Base of a screwdriving robot's table axis, 300 mm travel. Datum: x from mid-travel towards the idler, y from the centreline, z from the rail seat.

- Frame plates at x −287 and 222: M5 at y ±45, z −5 and −21; 4 mm dowels between them, z −13.
- Two 15 mm rails, y ±30, seven M4 at 60 mm pitch.
- Motor below, x −256: spigot 38.1, M4 on a 47.14 square.
- Idler stud, 10 mm, x 194; moves 6 inward, 2 outward. M5 locks at x 202, y ±16.
- Stop: M5 at x −234 and −247, y 30. Sensor: M3 at x −225, y −33.5 and −26.5; its lead goes down through the web in a bush for a 4.5 mm hole, x −217, y −34.
- Belt-clamp screws, x 142 and 158, z 15, turned from +y.
- Deck sheets, underside z 38.5, start at y ±53.5 and need support.
- Keep dropped screws out. The carriage fills y ±49; the table clears y 48.7 to 54.3, up to z 47.8.
- 150 N load.

Everything here is constant along x except holes, so it is an extrusion in 6063, milled to 509 mm. At two a machine and 200 machines, some 200 m a year pays for the die.

The section is an 8 mm web with two legs, 10 mm wide and 28 mm deep, which take the end screws and dowels. The legs alone would sag 0.16 mm under 150 N at mid-span; web and walls reduce that further.

Walls 3 mm thick rise to z 46.5, between carriage and table, and stop dropped screws. A 6 mm ledge outside each wall carries the deck.

The rail seat is 75.3 mm wide and lies 2 mm below its shoulders; the extrusion leaves only 0.5 mm to mill on most of it. The master rail lies against its shoulder, and the other has 0.3 mm of play. The seat and the web's holes are cut in one set-up, so rails, motor and idler agree. Slots let the idler move 8 mm, and two 4.8 mm holes in the wall pass the key to the belt clamp.

The part in build123d (millimetres):

```python
"""Y bed."""

import math
from build123d import *

UP, DOWN, RIGHT, LEFT, BACK, FORWARD = (Vector(v) for v in ((0, 0, 1), (0, 0, -1), (1, 0, 0), (-1, 0, 0), (0, 1, 0), (0, -1, 0)))
CUT = Mode.SUBTRACT
ORIGIN = [Vector(0, 0, 0)]


def both(half, middle=0):
    """The two places half to each side of middle."""
    return (middle - half, middle + half)


def row(count, pitch, middle=0):
    return tuple(middle + (k - (count - 1) / 2) * pitch for k in range(count))


def grid(xs, ys, zs):
    xs, ys, zs = (v if isinstance(v, tuple) else (v,) for v in (xs, ys, zs))
    return [Vector(x, y, z) for x in xs for y in ys for z in zs]


def tan(degrees):
    return math.tan(math.radians(degrees))


PITCH = {3: 0.5, 4: 0.7, 5: 0.8, 6: 1, 8: 1, 10: 1, 12: 1.75}  # M8 and M10 are fine threads
CLEARANCE = {3: 3.4, 4: 4.5, 5: 5.5, 6: 6.6}
FREE = 0.03
LEAD_IN, REAM_SPARE, DRILL_POINT = 0.3, 0.55, 118
SHEET = 1.5
DECK = 900
PLATE = 12
FRONT_Y = -408
REAR_Y = 113
SEAM_Y, INNER_FRONT = both(PLATE / 2, FRONT_Y)
INNER_REAR, BACK_Y = both(PLATE / 2, REAR_Y)
WEB, WEB_HALF, SHOULDER = 8, 50, 2
RAIL_W = 15
RAIL_PITCH = 60
RAIL_GAUGE = 30
BLOCK_L = 40
BLOCK_SPAN = 36
CARRIAGE_HALF = 43
RAIL_SPARE = BLOCK_SPAN + BLOCK_L / 2 + 2
NEMA23 = dict(side=57, length=94, bolts=47.14, pilot=38.1, shaft=8, reach=25)
IDLER_INSET = 28
STUD_D = 10
SLACKEN, TAKE_UP = 6, 2  # the idler's travel: inward to get the belt over its flange, outward to tension it
LOCK_SCREWS = (8, both(16))
ANCHOR_SCREWS = (both(8), 2)
GRIP_SCREW_Z = 15
KEY_HOLE = 4.8
BUFFER_H = 20
BUFFER_GAP = 1
STOP_SCREWS = (20, 33)
FLAG_REACH = 24
SENSOR_SCREWS, SENSOR_LEAD_Y, LEAD_HOLE = (-8, both(3.5)), -4, 4.5
Y_SEAT = DECK - 40
Y_TRAVEL = 300
TABLE_Y = -330
Y_MIDDLE = TABLE_Y + Y_TRAVEL / 2
BED_ENDS, BED_LEG, BED_DEPTH, BED_SCREW_Z = (Y_MIDDLE - INNER_REAR, Y_MIDDLE - INNER_FRONT), 10, 28, (-5, -21)
TROUGH_H, TROUGH_T, DECK_LEDGE = 46.5, 3, 6  # the bed's walls stand above the deck and keep dropped screws out of the base
TROUGH_HALF = WEB_HALF + TROUGH_T
Y_IDLER, Y_CENTRES = BED_ENDS[1] - IDLER_INSET, 450
X_TRAVEL = 500
GUARD_T = 2


def outline(corners):
    """A face through corners (u, v); a third number rounds that corner."""
    with BuildSketch() as sketch:
        Polygon(*[c[:2] for c in corners], align=None)
        for u, v, radius in (c for c in corners if len(c) == 3 and c[2]):
            fillet(sketch.vertices().sort_by_distance((u, v, 0))[0], radius)
    return sketch.sketch


def slot(length, width, spots, angle=0):
    with BuildSketch() as sketch:
        with Locations(*spots):
            SlotOverall(length, width, rotation=angle)
    return sketch.sketch


def along_x(sketch, span, mode=Mode.ADD):
    """Extrudes a sketch in y, z over a span of x."""
    extrude(Plane.YZ.offset(min(span)) * sketch, abs(span[1] - span[0]), dir=RIGHT, mode=mode)


def along_z(sketch, span, mode=Mode.ADD):
    """Extrudes a sketch in x, y over a span of z."""
    extrude(Plane.XY.offset(min(span)) * sketch, abs(span[1] - span[0]), dir=UP, mode=mode)


def block(xs, ys, zs, mode=Mode.ADD):
    with Locations((sum(xs) / 2, sum(ys) / 2, sum(zs) / 2)):
        Box(abs(xs[1] - xs[0]), abs(ys[1] - ys[0]), abs(zs[1] - zs[0]), mode=mode)


def turned(profile, mode=Mode.ADD):
    """Revolves corners (radius, z) about z."""
    revolve(Plane.XZ * outline(profile), Axis.Z, mode=mode)


def boss(d, length, points=ORIGIN, way=UP, mode=Mode.ADD):
    with Locations(*[Plane(p, z_dir=way) for p in points]):
        Cylinder(d / 2, length, align=(Align.CENTER, Align.CENTER, Align.MIN), mode=mode)


def drill(d, depth, points=ORIGIN, way=UP):
    boss(d, depth, points, way, CUT)


def stepped_hole(steps, points, way, pointed=False):
    """A hole of (diameter, depth) steps from each point; pointed, it ends in the drill's cone."""
    d, depth = steps[-1]
    with BuildPart() as cutter:
        turned([(0, 0), *[(size / 2, z) for size, z in steps], (0, depth + pointed * d / 2 / tan(DRILL_POINT / 2))])
    with Locations(*[Plane(p, z_dir=way) for p in points]):
        add(cutter.part, mode=CUT)


def tap(m, depth, points, way, through=False):
    """A thread at its major diameter; a blind one is drilled three pitches deeper."""
    core = [] if through else [(m - PITCH[m], depth), (m - PITCH[m], depth + 3 * PITCH[m])]
    stepped_hole([(m, 0), (m, depth), *core], points, way, not through)


def ream(d, depth, points, way, through=False):
    pilot = [] if through else [(round(d - 0.2, 1), depth), (round(d - 0.2, 1), depth + REAM_SPARE)]
    stepped_hole([(d + 2 * LEAD_IN, 0), (d, LEAD_IN), (d, depth), *pilot], points, way, not through)


def rail_holes(length):
    return row(int((length - 12) // RAIL_PITCH) + 1, RAIL_PITCH)


def rail_length(travel):
    return travel + 2 * RAIL_SPARE


def stop_places(travel):
    """The stop blocks, facing the carriage; on this axis the frame plate beyond the idler takes the place of the second one."""
    face = travel / 2 + CARRIAGE_HALF + BUFFER_GAP + BUFFER_H
    return [Pos(side * face, RAIL_GAUGE) * Rot(0, 0, 90 - 90 * side) for side in (both(1) if travel == X_TRAVEL else (-1,))]


def sensor_spot(travel):
    return Vector(-travel / 2 - CARRIAGE_HALF - FLAG_REACH, -RAIL_GAUGE, 0)


SEAT_HALF = RAIL_GAUGE + RAIL_W / 2
RAIL_SEAT = (-SEAT_HALF, SEAT_HALF + 0.3)  # the master rail lies against its shoulder


def web_features(ends, travel, idler, centres, stands_at):
    """The rail seat, the holes in the web and the key's holes in the wall."""
    motor, slide, middle = idler - centres, SLACKEN + TAKE_UP, idler + (TAKE_UP - SLACKEN) / 2
    block(ends, RAIL_SEAT, (0, SHOULDER), CUT)
    tap(4, WEB, grid(rail_holes(rail_length(travel)), both(RAIL_GAUGE), 0), DOWN, through=True)
    tap(5, WEB, [(place * Pos(x, 0)).position for place in stop_places(travel) for x in STOP_SCREWS], DOWN, through=True)
    ream(NEMA23["pilot"] + 0.1, WEB, grid(motor, 0, 0), DOWN, through=True)
    tap(4, WEB, grid(both(NEMA23["bolts"] / 2, motor), both(NEMA23["bolts"] / 2), 0), DOWN, through=True)
    along_z(slot(STUD_D + 0.5 + slide, STUD_D + 0.5, [(middle, 0)]), (-WEB, 0), CUT)
    along_z(slot(CLEARANCE[5] + slide, CLEARANCE[5], [(middle + LOCK_SCREWS[0], y) for y in LOCK_SCREWS[1]]), (-WEB, 0), CUT)
    tap(3, WEB, [sensor_spot(travel) + p for p in grid(*SENSOR_SCREWS, 0)], DOWN, through=True)
    drill(LEAD_HOLE, WEB, [sensor_spot(travel) + BACK * SENSOR_LEAD_Y], DOWN)
    drill(KEY_HOLE, TROUGH_T + GUARD_T, [p + RIGHT * stands_at for p in grid(ANCHOR_SCREWS[0], TROUGH_HALF, GRIP_SCREW_Z)], FORWARD)  # to the belt anchor's set screws


def web_face():
    """The rail side of an extruded web, with stock left on the seat."""
    return [(SEAT_HALF - 1, SHOULDER), (SEAT_HALF - 2, 0.5), (2 - SEAT_HALF, 0.5), (1 - SEAT_HALF, SHOULDER)]


def mirrored(half):
    return [(-c[0], *c[1:]) for c in half[::-1]]


def bed_section():
    deck, ledge = DECK - SHEET - Y_SEAT, TROUGH_HALF + DECK_LEDGE
    leg = [(WEB_HALF - BED_LEG, -WEB, 1), (WEB_HALF - BED_LEG, -BED_DEPTH, 1), (WEB_HALF, -BED_DEPTH, 1), (WEB_HALF, -WEB, 1), (TROUGH_HALF, -WEB, 1)]
    wall = [(TROUGH_HALF, deck - TROUGH_T, 1), (ledge, deck - TROUGH_T, 1), (ledge, deck, 1), (TROUGH_HALF, deck, 0.4),
            (TROUGH_HALF, TROUGH_H, 1), (WEB_HALF, TROUGH_H, 1), (WEB_HALF, SHOULDER, 1)]
    return outline(leg + wall + web_face() + mirrored(leg + wall))


legs = both(WEB_HALF - BED_LEG / 2)
with BuildPart() as piece:
    along_x(bed_section(), BED_ENDS)
    web_features(BED_ENDS, Y_TRAVEL, Y_IDLER, Y_CENTRES, Y_TRAVEL / 2)
    for end, way in zip(BED_ENDS, (RIGHT, LEFT)):
        tap(5, 12, grid(end, legs, BED_SCREW_Z), way)
        ream(4 + FREE, 7, grid(end, legs, sum(BED_SCREW_Z) / 2), way)

result = piece.part
```
